This upper shell of a push-along toy truck bears a child's 50 N hand and 8 N of weight; 50,000 are needed a year. In mm, with X forward (tail at 2), Y from the centre plane and Z from the floor, it places 3.5 mm axles at X 41/120/325, Z 28, with wheel hubs starting at Y 34.9; takes 2.6 mm screws from below at X 16/80/148, Y ±20, Z 52, at X 363, Y ±46, Z 40, and, for a 64 mm wide car chute under the roof, at X 196/221, Y ±38, Z 147.9; and seats two crates on Z 69 by 9 mm square feet, ±46/±12 about X 81.5, Y ±30. Panes line the cab, and trim arrives on 3 mm pegs: per side at X/Z 183/29, 219/29, 234.5/47, 268/57, 190/74, 190/124, 190/145, 304/100.3, 336/96.3; in front at Y/Z ±26/87; on the roof at X/Y 269.5/±26, 274.5/0.

Cab, bonnet, wings and deck are one ABS moulding, so all the positions in the brief come from one tool. Walls are 2 mm with 0.6° of draft. A slide on each cab side forms windows, handle slots and peg holes; another forms the windscreen and the front peg holes.

Inner walls, 33.5 mm from the centre plane on each side, carry the axles. Their saddles are 3.9 mm wide and open below, so complete wheel sets drop in. If hand and weight rest on one axle, each saddle takes 29 N on 3.5 × 1.7 mm, or 4.9 MPa. The walls' outer faces leave the hubs about 0.55 mm of float on each side.

Screw bosses are 5.6 mm across with 2.08 mm pilots, 0.8 of the screw. The deck's holes are 9.5 mm square, so the crates lift out freely, and the trim's holes are 3.2 mm. The roof well is 61.5 mm long. At its rear it is as wide as the chute, about 64 mm; by X 232 it has narrowed to 59 mm.

The model, in CadQuery:

```python
"""Body."""

import math
import cadquery as cq

WALL = 2.0
DRAFT = 0.6
LEAN = math.tan(math.radians(DRAFT))
GAP = 0.15  # between neighbouring mouldings
PEG_HOLE = 3.2
SCREW_L = 10.0
PILOT_D = 2.08
BOSS_D = 5.6
REAR_AXLE_X, MIDDLE_AXLE_X, FRONT_AXLE_X = 41.0, 120.0, 325.0
AXLES_X = (REAR_AXLE_X, MIDDLE_AXLE_X, FRONT_AXLE_X)
WHEEL_R = 28.0
SADDLE_W = 3.9
SILL_Z, FLAP_Z, REAR_X = 17.0, 22.0, 2.0
GUARD_Y, GUARD_Z, GUARD_LIP = 65.0, 66.0, 7.3
GUARD_SIDE = [(REAR_X - 0.2, 0), (REAR_X + 0.6, GUARD_Z), (152.5, GUARD_Z, 38), (169.3, 0)]
DECK_X, DECK_Y, DECK_Z = 7.0, 56.2, 69.0
FRAME_Y, FRAME_TIP = 33.5, 1.5  # the walls that carry the axles
REAR_FRAME_X, FRONT_FRAME_X = (3.5, 160.0), (298.5, 361.0)
DOOR_X, BELT_Z, ROOF_Z = 230.0, 112.0, 152.0
CAB_FOOT = (0.0, 158.0, 57.9, 57.9, 291.5, 57.7, 304.0)
CAB_BELT = (BELT_Z, 159.5, 55.8, 53.5, 290.0, 47.0, 301.0)
CAB_EAVES = (ROOF_Z, 160.0, 54.5, 47.0, 268.0, 41.0, 279.0)
SIDE_WINDOW, REBATE_W, REBATE_DEPTH = [(203.5, 118.4), (281, 113.5), (265, 142), (203.5, 146)], 2.2, 0.7
WINDSCREEN = [(0, 118.5), (22, 117.6), (42.5, 114.5), (38.5, 143)]
SEAM_W, SEAM_DEPTH = 0.7, 0.4
DOOR_SEAMS = [[(238, 115), (238, 66), (276, 66), (285.5, 78), (285.5, 111)], [(203, 103), (284.5, 95)], [(161.5, 108), (177, 107)],
              [(177, 97), (167, 97), (167, 73), (177, 73)], [(203, 97), (211, 97), (211, 73), (203, 73)]]
HANDLE_X, HANDLE_Z, HANDLE_SIZE, HANDLE_DISH = 247.5, 74.0, (11.0, 2.6), (-6.6, 6.6, -4.0, 3.0)
FAIRING_FOOT = (ROOF_Z - 1, [(160.6, 52.2), (232, 45), (264.5, 0)])
FAIRING_TOP, FAIRING_RISE, FAIRING_EDGE_R = (158.5, [(162, 45), (234, 33), (248.5, 0)]), 8.0, 1.8
WELL_PLAN, WELL_Z = [(183, 32), (232, 29.5), (244.5, 0)], 149.0
TROUGH_PLAN, TROUGH_Z = [(150, 33.4), (192, 31.2)], 155.8
BONNET_ROWS = [(274, 118, 113), (298, 116, 110.5), (322, 113, 107.8), (346, 108, 103.5), (364, 102.5, 97), (384, 92.5, 86)]
BONNET_SIDE = ((298.0, 48.6, 100.0), 0.185, 0.14)  # a point of the side, its taper forward and upward
BONNET_EDGE_R, BULGE_H = 5.0, 1.2
BULGE_PLAN = [(280, 24), (351, 15, 4), (354.5, 0)]
COWL_X, COWL_TIP_X = 346.0, 359.0
WING_X, WING_Z, WING_FOOT_Z = 329.0, 32.0, 44.5
WING_SECTION = [(49.3, 30), (50.3, 45), (47.8, 55), (42.3, 62), (35, 65.3), (8, 67.6)]  # (radius, y)
ARCH_X, ARCH_Z, ARCH_R = 325.5, 22.5, 35.5
DECK_BOSSES, DECK_BOSS_Y, DECK_BOSS_Z = (16.0, 80.0, 148.0), 20.0, 52.0
WING_BOSS, ROOF_BOSSES, ROOF_BOSS_Y = (363.0, 46.0, 40.0), (196.0, 221.0), 38.0
NOSE_PEGS, BULKHEAD_X = [(y, 87.0) for y in (-26, 26)], (343.6, 345.6)
VISOR_PEGS = [(269.5, -26.0), (274.5, 0.0), (269.5, 26.0)]  # they pass through roof and windows
SKIRT_PEGS = [(183.0, 29.0), (219.0, 29.0), (234.5, 47.0), (268.0, 57.0)]
STACK_X, STACK_PEGS_Z = 190.0, (74.0, 124.0, 145.0)
VENT_PEGS = [(304.0, 100.3), (336.0, 96.3)]
CHUTE_TOP_Z = WELL_Z - GAP
FLANGE_SEAT_Z = CHUTE_TOP_Z - 1.0
CRATE_X = 81.5
CRATE_Y = 30.0
FOOT_X = 46.0
FOOT_Y = 12.0
FOOT_W = 9.0


def side(y):
    """The plane (x, z) on the right side, facing outward."""
    return cq.Plane.named("XZ", (0, -y, 0))


def front(x):
    return cq.Plane.named("YZ", (x, 0, 0))


def level(z):
    return cq.Plane.named("XY", (0, 0, z))


def offset(plane, distance):
    return cq.Plane(plane.origin + plane.zDir * distance, plane.xDir, plane.zDir)


def loft(wires, ruled=False):
    return cq.Workplane(obj=cq.Solid.makeLoft(wires, ruled))


def together(shapes):
    """Several shapes on one workplane, to be added or cut at once."""
    return cq.Workplane().newObject([solid for shape in shapes for solid in shape.solids().vals()])


def outline(points, plane, inset=0.0):
    """A closed polygon whose corners may be rounded; inset moves all its sides inward."""
    if sum(a[0] * b[1] - a[1] * b[0] for a, b in zip(points, [*points[1:], points[0]])) < 0:
        points = points[::-1]
    corners = [cq.Vector(*p[:2]) for p in points]
    inward = [cq.Vector(0, 0, 1).cross((b - a).normalized()) for a, b in zip(corners, [*corners[1:], corners[0]])]
    sketch = cq.Workplane(plane)
    for i, (p, corner, m, n) in enumerate(zip(points, corners, [inward[-1], *inward], inward)):
        mitre = (m + n) * (1 / (1 + m.dot(n)))
        start = corner = corner + mitre * inset
        if len(p) > 2:
            turn = math.copysign(1, m.cross(n).z)
            r = max(p[2] - turn * inset, 0.2) * turn
            centre = corner + mitre * r
            start, middle, end = centre - m * r, centre - (m + n).normalized() * r, centre - n * r
        sketch = sketch.lineTo(start.x, start.y) if i else sketch.moveTo(start.x, start.y)
        if len(p) > 2:
            sketch = sketch.threePointArc((middle.x, middle.y), (end.x, end.y))
    return sketch.close()


def prism(points, plane, depth, draft=0.0, inset=0.0):
    """An outline drawn out from its plane; with draft it narrows on the way."""
    near = outline(points, plane, inset)
    if not draft:
        return near.extrude(depth)
    far = outline(points, offset(plane, depth), inset + abs(depth) * math.tan(math.radians(draft)))
    return loft([near.val(), far.val()], ruled=True)


def through(points, plane, inset=0.0, reach=400.0):
    return prism(points, offset(plane, -reach), 2 * reach, inset=inset)


def rect(u0, u1, v0, v1, r=None):
    return [(u, v, r) if r else (u, v) for u, v in ((u0, v0), (u1, v0), (u1, v1), (u0, v1))]


def both_u(half):
    """A half outline and its mirror image across u = 0."""
    return [*half, *((-p[0], *p[1:]) for p in half[::-1] if p[0])]


def both_v(half):
    return [*half, *((p[0], -p[1], *p[2:]) for p in half[::-1] if p[1])]


def block(x0, x1, y0, y1, z0, z1):
    corner = (min(x0, x1), min(y0, y1), min(z0, z1))
    return cq.Workplane().box(abs(x1 - x0), abs(y1 - y0), abs(z1 - z0), centered=False).translate(corner)


def rod(plane, u, v, d, length, draft=0.0):
    """A round peg or hole, d across at the plane; with draft it narrows on the way."""
    if not draft:
        return cq.Workplane(plane).moveTo(u, v).circle(d / 2).extrude(length)
    far = d / 2 - length * math.tan(math.radians(draft))
    return cq.Workplane(obj=cq.Solid.makeCone(d / 2, far, length, plane.toWorldCoords((u, v)), plane.zDir))


def pair(shape):
    return cq.Workplane().newObject([shape.val(), shape.val().mirror("XZ")])


def bowed(corners, tip, plane):
    """A symmetric plan: straight from corner to corner on each side, closed in front by an arc through tip."""
    run = [*corners[::-1], *((x, -y) for x, y in corners)]
    plan = cq.Workplane(plane).moveTo(*run[0])
    for p in run[1:]:
        plan = plan.lineTo(*p)
    return plan.threePointArc((tip, 0), run[0]).close()


def stroke(path, width):
    """The outline of a narrow band along a path."""
    points = [cq.Vector(*p) for p in path]
    normals = [(b - a).normalized().cross(cq.Vector(0, 0, 1)) for a, b in zip(points, points[1:])]
    mitres = [(m + n) * (width / 2 / (1 + m.dot(n))) for m, n in zip([normals[0], *normals], [*normals, normals[-1]])]
    return [(q.x, q.y) for q in (*(p + m for p, m in zip(points, mitres)), *(p - m for p, m in zip(points[::-1], mitres[::-1])))]


def guard_form(w):
    form = through(GUARD_SIDE, side(0), inset=w).intersect(
        through(both_u([(GUARD_Y + GUARD_Z * LEAN - w, -1), (GUARD_Y - w, GUARD_Z + 1)]), front(0)))
    if not w:
        form = form.edges().filter(lambda e: abs(e.Center().y) > DECK_Y and e.Center().z > 1).fillet(1.8)
    return form.union(prism(rect(DECK_X, 172, -DECK_Y, DECK_Y), level(DECK_Z - w), 5 + w - DECK_Z, -DRAFT, inset=w))


def cab_plan(row, w):
    z, rear_x, rear_y, door_y, front_x, front_y, tip = row
    r, rake = 4 - w, 1.15 * w
    rear_x, rear_y, door_y, front_x, front_y, tip = rear_x + w, rear_y - w, door_y - w, front_x - 0.7 * rake, front_y - w, tip - rake
    k = r * (1 - math.sqrt(0.5))
    return (
        cq.Workplane(level(z))
        .moveTo(rear_x, r - rear_y)
        .lineTo(rear_x, rear_y - r)
        .threePointArc((rear_x + k, rear_y - k), (rear_x + r, rear_y))
        .spline([(DOOR_X, door_y), (front_x, front_y)], parameters=[0, 1, 2], includeCurrent=True)
        .threePointArc((tip, 0), (front_x, -front_y))
        .spline([(DOOR_X, -door_y), (rear_x + r, -rear_y)], parameters=[0, 1, 2], includeCurrent=True)
        .threePointArc((rear_x + k, k - rear_y), (rear_x, r - rear_y))
        .close()
        .val()
    )


def cab_row(t):
    """The plan at a share t of the way up to the belt: upright below, rolling in toward the top."""
    lean = [0, 1.4, 1.4, 1.4, 1.4, 1.4, 3]
    signs = [1, 1, -1, -1, -1, -1, -1]
    return (BELT_Z * t, *(a + s * k * t + (b - a - s * k) * t ** 4 for a, b, k, s in list(zip(CAB_FOOT, CAB_BELT, lean, signs))[1:]))


def greenhouse_form(w):
    eaves = [b + (a - b) * w / (ROOF_Z - BELT_Z) for a, b in zip(CAB_BELT, CAB_EAVES)]
    return loft([cab_plan(CAB_BELT, w), cab_plan(eaves, w)], ruled=True)


def cab_form(w):
    return loft([cab_plan(cab_row(k / 6), w) for k in range(7)]).union(greenhouse_form(w))


def fairing_form(w):
    (z0, foot), (z1, top) = FAIRING_FOOT, FAIRING_TOP
    rise = math.tan(math.radians(FAIRING_RISE))
    slope = cq.Plane((top[0][0], 0, z1), (1, 0, rise), (-rise, 0, 1))
    run = lambda x: (x - top[0][0]) / math.cos(math.radians(FAIRING_RISE))
    plans = [bowed([(foot[0][0] + w, foot[0][1] - 1.3 * w), (foot[1][0] - 0.4 * w, foot[1][1] - 1.3 * w)], foot[2][0] - 1.3 * w, level(z0)),
             bowed([(w, top[0][1] - 1.3 * w), (run(top[1][0]) - 0.4 * w, top[1][1] - 1.3 * w)], run(top[2][0]) - 1.3 * w, slope)]
    form = loft([plan.val() for plan in plans], ruled=True)
    if w:
        form = form.union(plans[0].extrude(-2 * WALL))
        form = form.cut(cq.Workplane(offset(slope, -w)).rect(400, 400).extrude(50))
    else:
        form = form.faces(">Z").edges().fillet(FAIRING_EDGE_R)
    return form.cut(prism(both_v(TROUGH_PLAN), level(TROUGH_Z - w), 15, -3, inset=-w))


def well_form(grow, z0):
    (x0, y0), (x1, y1), (tip, _) = WELL_PLAN
    plan = lambda z, g: bowed([(x0 - g, y0 + g), (x1 + 0.4 * g, y1 + g)], tip + g, level(z)).val()
    return loft([plan(z, grow + (z - WELL_Z) * 2 * LEAN) for z in (z0, 175)], ruled=True)


def bonnet_y(x, z):
    (x0, y0, z0), taper, tumble = BONNET_SIDE
    return y0 - taper * (x - x0) - tumble * (z - z0)


def bonnet_form(w):
    sections = []
    for x, top, edge in BONNET_ROWS:
        shoulder, foot = (bonnet_y(x, edge - w) - w, edge - w), (bonnet_y(x, WING_FOOT_Z + 4) - w, WING_FOOT_Z + 4)
        section = (
            cq.Workplane()
            .moveTo(-foot[0], foot[1])
            .lineTo(*foot)
            .lineTo(*shoulder)
            .threePointArc((0, top - w), (-shoulder[0], shoulder[1]))
            .close()
        )
        rounded = section.val().fillet2D(BONNET_EDGE_R - w, section.vertices(">Y").vals())
        sections.append(rounded.moved(cq.Location(front(x))))
    return loft(sections)


def cowl_form():
    """All that lies behind the joint between bonnet and nose."""
    return bowed([(200, 80), (COWL_X, 80), (COWL_X, FRAME_Y - 2)], COWL_TIP_X, level(0)).extrude(130)


def wing_form(w):
    """Both front wings, as one drum about a line across the truck."""
    points = [cq.Vector(*p) for p in WING_SECTION]
    last = points[-1] - points[-2]
    crown = cq.Edge.makeSpline(points[:-1], tangents=[cq.Vector(0.06, 1), last])
    curve = [crown.positionAt(t) + crown.tangentAt(t).cross(cq.Vector(0, 0, -1)) * w for t in (k / 8 for k in range(9))]
    end = curve[-1] + last
    return (
        cq.Workplane()
        .spline([(p.x, p.y) for p in curve])
        .lineTo(end.x, end.y)
        .lineTo(points[-1].x, 0)
        .lineTo(curve[0].x, 0)
        .close()
        .revolve(180, (0, 0, 0), (0, -1, 0))
        .mirror("XZ", union=True)
        .translate((WING_X, 0, WING_Z))
    )


def frame_wall(x0, x1, top):
    half = FRAME_TIP / 2 + (top - SILL_Z) * LEAN * 0.9
    return prism(rect(x0, x1, -FRAME_Y - half, -FRAME_Y + half), level(top), SILL_Z - top, math.degrees(math.atan(LEAN * 0.9)))


def frame_y(z):
    """Half the room between the walls that carry the axles."""
    return FRAME_Y - FRAME_TIP / 2 - (z - SILL_Z) * LEAN * 0.9


def between_wings(top=100.0):
    return through(both_u([(frame_y(0), 0), (frame_y(top), top)]), front(0))


def body_form(w):
    form = wing_form(w).intersect(block(270, 400, -80, 80, WING_FOOT_Z - w, 100))
    if not w:
        form = form.cut(between_wings())
    bonnet = bonnet_form(w).intersect(cowl_form())
    form = form.union(bonnet.intersect(prism(both_v([(272, 30), (284, 42), (289, 56), (380, 56)]), level(40), 90, 1, inset=w)))
    return form.union(together([cab_form(w), fairing_form(w), guard_form(w)]))


def rear_arch():
    """The opening of the rear mudguards, on the right."""
    arch = prism([(x, z or -GUARD_LIP - 5, *r) for x, z, *r in GUARD_SIDE], side(FRAME_Y + 3), 50, inset=GUARD_LIP)
    return arch.union(block(-10, 30, -FRAME_Y - 1.5, -FRAME_Y - 53, -5, FLAP_Z))


def front_arch():
    arch = rod(side(FRAME_Y + 3), ARCH_X, ARCH_Z, 2 * ARCH_R, 50)
    return arch.union(prism([(283, -5), (400, -5), (400, WING_FOOT_Z), (284, WING_FOOT_Z)], side(-1), 85))


def side_cutters():
    """Window, handle slot and peg holes of the right side."""
    return [prism(SIDE_WINDOW, side(34), 60),
            prism(rect(HANDLE_X - HANDLE_SIZE[0] / 2, HANDLE_X + HANDLE_SIZE[0] / 2, HANDLE_Z - HANDLE_SIZE[1] / 2, HANDLE_Z + HANDLE_SIZE[1] / 2), side(50), 44),
            *(rod(side(46), x, z, PEG_HOLE, 48) for x, z in (*SKIRT_PEGS, *((STACK_X, z) for z in STACK_PEGS_Z))),
            *(rod(side(frame_y(z) - 1), x, z, PEG_HOLE, 66) for x, z in VENT_PEGS)]


def window_rebate():
    return prism(SIDE_WINDOW, side(34), 60, inset=-REBATE_W)


def front_cutters():
    """Windscreen opening and the holes for the nose's pegs."""
    return [prism(both_u(WINDSCREEN), front(262), 160).cut(greenhouse_form(WALL + 1)),
            *(rod(front(COWL_X - 4), y, z, PEG_HOLE, 80) for y, z in NOSE_PEGS)]


def crate_feet():
    return [(i * FOOT_X, j * FOOT_Y) for i in (-1, 1) for j in (-1, 1)]


def boss(x, y, z0, z1, depth):
    """A boss for a tapping screw, its mouth at z0, widening toward z1."""
    return rod(level(z0), x, y, BOSS_D, z1 - z0, -DRAFT).cut(rod(level(z0), x, y, PILOT_D, depth, DRAFT))


def roof_bosses():
    return [(x, s * ROOF_BOSS_Y) for x in ROOF_BOSSES for s in (-1, 1)]


dish = [(HANDLE_X + x, HANDLE_Z + z, r) for x, z, r in rect(*HANDLE_DISH, 1)]
seams = [prism(points, side(40), 25) for points in (dish, *(stroke(path, SEAM_W) for path in DOOR_SEAMS))]

# forms that end within the wall, to bound what joins it from inside
bonnet_core, wing_core, fairing_core = bonnet_form(1), wing_form(1), fairing_form(WALL / 2)

body = body_form(0)
body = body.union(bonnet_form(-BULGE_H).intersect(prism(both_v(BULGE_PLAN), level(100), 22, 10)))
body = body.cut(body_form(WALL))
body = body.cut(together([block(-10, 400, -80, 80, -10, SILL_Z), pair(rear_arch()), pair(front_arch())]))

# roof well
body = body.union(well_form(WALL, WELL_Z).intersect(fairing_core.union(block(170, 260, -40, 40, 140, ROOF_Z - 2))))
body = body.cut(well_form(0, 140))

# walls that carry the axles
body = body.union(pair(frame_wall(*REAR_FRAME_X, DECK_Z - 1).intersect(guard_form(0.9))))
front_room = bonnet_core.intersect(cowl_form()).union(wing_core.union(block(290, 370, -40, 40, 10, WING_FOOT_Z)))
body = body.union(pair(frame_wall(*FRONT_FRAME_X, 115).intersect(front_room)))
body = body.union(pair(frame_wall(FRONT_FRAME_X[1] - 3, 385, 115).intersect(wing_core).intersect(block(350, 390, -40, 0, WING_FOOT_Z, 90))))
body = body.union(pair(prism(rect(282.5, 295.5, -57.3, -56.1), level(FLAP_Z), 50, -DRAFT)
                       .intersect(wing_core.union(block(280, 300, -60, 0, 0, WING_FOOT_Z)))))
for x in AXLES_X:  # saddles
    notch = [(x - SADDLE_W / 2 - 1, SILL_Z - 1), (x + SADDLE_W / 2 + 1, SILL_Z - 1), (x + SADDLE_W / 2, WHEEL_R), (x - SADDLE_W / 2, WHEEL_R)]
    body = body.cut(together([through(notch, side(0), reach=FRAME_Y + 2), rod(side(-FRAME_Y - 2), x, WHEEL_R, SADDLE_W, 2 * FRAME_Y + 4)]))

# bulkhead for the nose, and screw bosses
roof_room = fairing_core.union(block(180, 240, -45, 45, 140, ROOF_Z))
body = body.union(together([boss(x, y, FLANGE_SEAT_Z, 170, SCREW_L - 1).intersect(roof_room) for x, y in roof_bosses()]))
x0, x1 = BULKHEAD_X
body = body.union(through([(x0 + 0.05, 82), (x1 - 0.05, 82), (x1 + 0.3, 115), (x0 - 0.3, 115)], side(0), reach=FRAME_Y).intersect(bonnet_core))
body = body.union(together([boss(x, y, DECK_BOSS_Z, DECK_Z - 1, DECK_Z - DECK_BOSS_Z - WALL) for x in DECK_BOSSES for y in (-DECK_BOSS_Y, DECK_BOSS_Y)]))
x, y, z = WING_BOSS
body = body.union(pair(boss(x, -y, z, 75, 19).intersect(wing_core)))

# openings
body = body.cut(together([pair(cutter) for cutter in side_cutters()]))
body = body.cut(together(front_cutters()))
body = body.cut(pair(window_rebate().cut(cab_form(REBATE_DEPTH))))
seam_floor = cab_form(SEAM_DEPTH)
body = body.cut(together([pair(seam.cut(seam_floor)) for seam in seams]))
body = body.cut(cq.Workplane(level(ROOF_Z + 1)).pushPoints(VISOR_PEGS).circle(PEG_HOLE / 2).extrude(-4))
w = FOOT_W + 0.5
feet = [(CRATE_X + x, s * CRATE_Y + y) for x, y in crate_feet() for s in (-1, 1)]
body = body.cut(cq.Workplane(level(DECK_Z + 1)).pushPoints(feet).rect(w, w).extrude(-4))

result = body
```
